Two optical sensors look down at the floor from under a robot's nose. They need protection from knocks and from stray light. The robot's base plate is 11 mm above the floor, and the sensors reach down to 4.5 mm.

Take the midpoint between two M2 screws as datum, x towards the tail. The screws come down through the base at y = ±32 mm and end 6.4 mm below it; each takes a nut 2.2 mm high. The sensors are 7 mm square, centred at x = 2, y = ±13 mm. Behind them, a castor flange of 28 mm diameter is centred at x = 20, y = 0, directly under the base; do not touch it.

The robot runs on smooth floors and crosses tape lines. 300 a year.

At 300 a year, a part this small with deep, thin walls is best printed, and I choose PETG in black because it takes knocks and stops light.

A bar 2 mm thick and 10 mm wide runs between the two screws and lies flat on the base. Its back edge stays 1 mm clear of the castor flange. From the bar, a square wall rises round each sensor, 2 mm thick, with 1 mm of room on every side.

The walls reach 7 mm below the base, to 4 mm above the floor. That is 0.5 mm lower than the sensors, so a bump meets the guard first, and side light is shaded. The corners are rounded, which also keeps the inner ones about 0.5 mm off the castor flange. A 1 mm chamfer round the lower edge helps the guard ride over small things.

It prints solid, lying on the face that meets the base, so the walls grow straight up without support.

The model, in FreeCAD:

```python
"""Sensor guard. A bar under the nose with a wall round each line sensor, which takes knocks and shades it; the two M2 screws through the base hold it.

In plan the origin is the robot's own: the midpoint between the two screws lies at x = -102, y = 0, and z = 0 is the underside of the base."""

import FreeCAD as App
import Part
from FreeCAD import Vector

CLEARANCE = 11
CORNER_R = 1.5
M2_CLEAR = 2.4
BOARD_SCREWS = [(x, side * 32) for x in (-102, -28) for side in (-1, 1)]
LINE_SENSORS = [(-100, side * 13) for side in (-1, 1)]
LINE_SENSOR_WINDOW = 9
GUARD_W, GUARD_T, GUARD_WALL, GUARD_Z, GUARD_CHAMFER = 10, 2, 2, 4, 1


def rounded_block(x, y, size, radius):
    """A square block with rounded corners, centred on x, y, from the guard's low end up to z = 0."""
    height = CLEARANCE - GUARD_Z
    block = Part.makeBox(size, size, height, Vector(x - size / 2, y - size / 2, -height))
    uprights = [e for e in block.Edges if abs(e.CenterOfMass.z + height / 2) < 1e-4]
    return block.makeFillet(radius, uprights)


screws = BOARD_SCREWS[:2]
(x, y0), (_, y1) = screws
r = GUARD_W / 2
z = -GUARD_T
slot = Part.Wire([
    Part.LineSegment(Vector(x + r, y0, z), Vector(x + r, y1, z)).toShape(),
    Part.Arc(Vector(x + r, y1, z), Vector(x, y1 + r, z), Vector(x - r, y1, z)).toShape(),
    Part.LineSegment(Vector(x - r, y1, z), Vector(x - r, y0, z)).toShape(),
    Part.Arc(Vector(x - r, y0, z), Vector(x, y0 - r, z), Vector(x + r, y0, z)).toShape(),
])
guard = Part.Face(slot).extrude(Vector(0, 0, GUARD_T))
for sx, sy in screws:
    guard = guard.cut(Part.makeCylinder(M2_CLEAR / 2, GUARD_T + 2, Vector(sx, sy, -GUARD_T - 1)))

walls = []
for sx, sy in LINE_SENSORS:
    wall = rounded_block(sx, sy, LINE_SENSOR_WINDOW + 2 * GUARD_WALL, CORNER_R + GUARD_WALL)
    low_edges = [e for e in wall.Edges if abs(e.CenterOfMass.z - (GUARD_Z - CLEARANCE)) < 1e-4]
    walls.append(wall.makeChamfer(GUARD_CHAMFER, low_edges))
guard = guard.multiFuse(walls).removeSplitter()

for sx, sy in LINE_SENSORS:
    guard = guard.cut(rounded_block(sx, sy, LINE_SENSOR_WINDOW, CORNER_R))

result = guard.removeSplitter()
Part.show(result)
```
